A control cabinet hangs on the thin-walled legs of a steel stand. Its bolts run right through the legs, and tightening them would crush the tube. A piece inside the leg has to take that force.
- The leg is square tube, 50 × 50 × 2 mm; the bolt crosses it on its centreline, square to two faces.
- The bolt is M8. Its nut, 13 mm across flats, bears directly at the leg's outer face; the cabinet's 1.5 mm back lies against the opposite face.
- Clamping force is up to 10 kN. The cabinet's weight adds about 125 N across each bolt.
- Holes in the leg will be cut to suit this piece, which must stay in place when the bolt is out.
- All four legs are alike, with two of these pieces each, but only the front legs take bolts: eight a station, 480 a year. Dry hall.

The bolt's force should go from face to face without touching the leg's 2 mm walls. A length of round tube does this. It is sawn to 50 mm, the leg's full width, so both ends finish flush with the leg, and it is welded in so that it cannot fall out.

I chose 16 mm outside and 10 mm inside. The bore leaves 2 mm on the diameter for an M8 bolt, enough to line up a cabinet with two bolts in each leg.

The nut sets the upper limit of the bore. Its chamfered face is at least 11.6 mm across, so over a 10 mm hole it keeps about 28 mm² of contact. There 10 kN gives about 360 MPa, below the 490 MPa of surface pressure that VDI 2230 allows for S235. The sleeve's own ring is 122 mm² and sees 82 MPa.

CAD program (CadQuery, mm):

```python
"""Leg sleeve."""

import cadquery as cq

SLEEVE = {6: 12, 8: 16}
SLEEVE_BORE = {6: 7, 8: 10}
STAND = (50, 50, 2, 4)

m = 8
length = STAND[1]

result = (
    cq.Workplane("XY")
    .circle(SLEEVE[m] / 2)
    .circle(SLEEVE_BORE[m] / 2)
    .extrude(length)
)
```
